- Joins two frame plates beside an arm of a quadcopter, so that they bend as one beam. One stands on each side of each of the four arms: 320 a year.
- Datum: the craft's centre, r outward along the arm, heights from mid-way between the plates.
- The plates are 2 mm thick with their inner faces at ±20 mm. Both have slots 2.2 mm wide with 14 mm of straight length, centred at r = 160 and 230, 23.3 mm from the arm's axis.
- Two blocks that hold the arm reach 22 mm from its axis, at r = 168 to 188 and 249 to 259. The plates end at r = 260.
- The rotor lifts 74 N at r = 615. Between the blocks this makes 426 N of shear in the frame, shared by two of these parts.
- Dry, inside a closed body. Weight counts.

The part carries shear between two plates, so a flat sheet on edge is enough. I rout it from 2 mm phenolic laminate, which fits the 2.2 mm slots with room for glue and clears the arm blocks by 0.3 mm.

The body is 106 by 40 mm, from r = 144 to 250, so it spans the stretch between the blocks where the shear is. Two 14 mm tabs on each long edge stand 2 mm proud and end flush with the plates' outer faces.

A router can't cut a sharp inner corner. A 2.4 mm relief beside each tab, made with a 2 mm cutter, lets the edge seat fully on the plate.

Two 20 mm holes save weight. At a hole 20 mm of height remains: 213 N / 40 mm² is 5.3 MPa on average, which is low for the laminate.

CAD program (CadQuery, mm):

```python
"""Shear web, drawn lying flat: x is r, y is the height, and z runs through the sheet from one face."""

import cadquery as cq

SIDES = (1, -1)


def corners(x, y):
    return [(x, -y), (x, y), (-x, y), (-x, -y)]


PLATE_T, FRAME_H = 2, 20
PLATE_TOP = FRAME_H + PLATE_T
WEB = (144, 250)
WEB_TABS = (160, 230)
TAB_L = 14
TAB_RELIEF = 2.4

ends = WEB
tabs = WEB_TABS
holes = [18]

tab_plates = (
    cq.Workplane("XY")
    .pushPoints([(r, 0) for r in tabs])
    .rect(TAB_L, 2 * PLATE_TOP)
    .extrude(PLATE_T)
)

result = (
    cq.Workplane("XY")
    .pushPoints([(sum(ends) / 2, 0)])
    .rect(ends[1] - ends[0], 2 * FRAME_H)
    .extrude(PLATE_T)
    .edges("|Z")
    .fillet(2)
    .union(tab_plates)
    .pushPoints([(r + x, y) for r in tabs for x, y in corners((TAB_L + TAB_RELIEF) / 2, FRAME_H)])
    .circle(TAB_RELIEF / 2)
    .cutThruAll()
    .pushPoints([(sum(ends) / 2 + s * x, 0) for x in holes for s in SIDES])
    .circle(20 / 2)
    .cutThruAll()
)
```
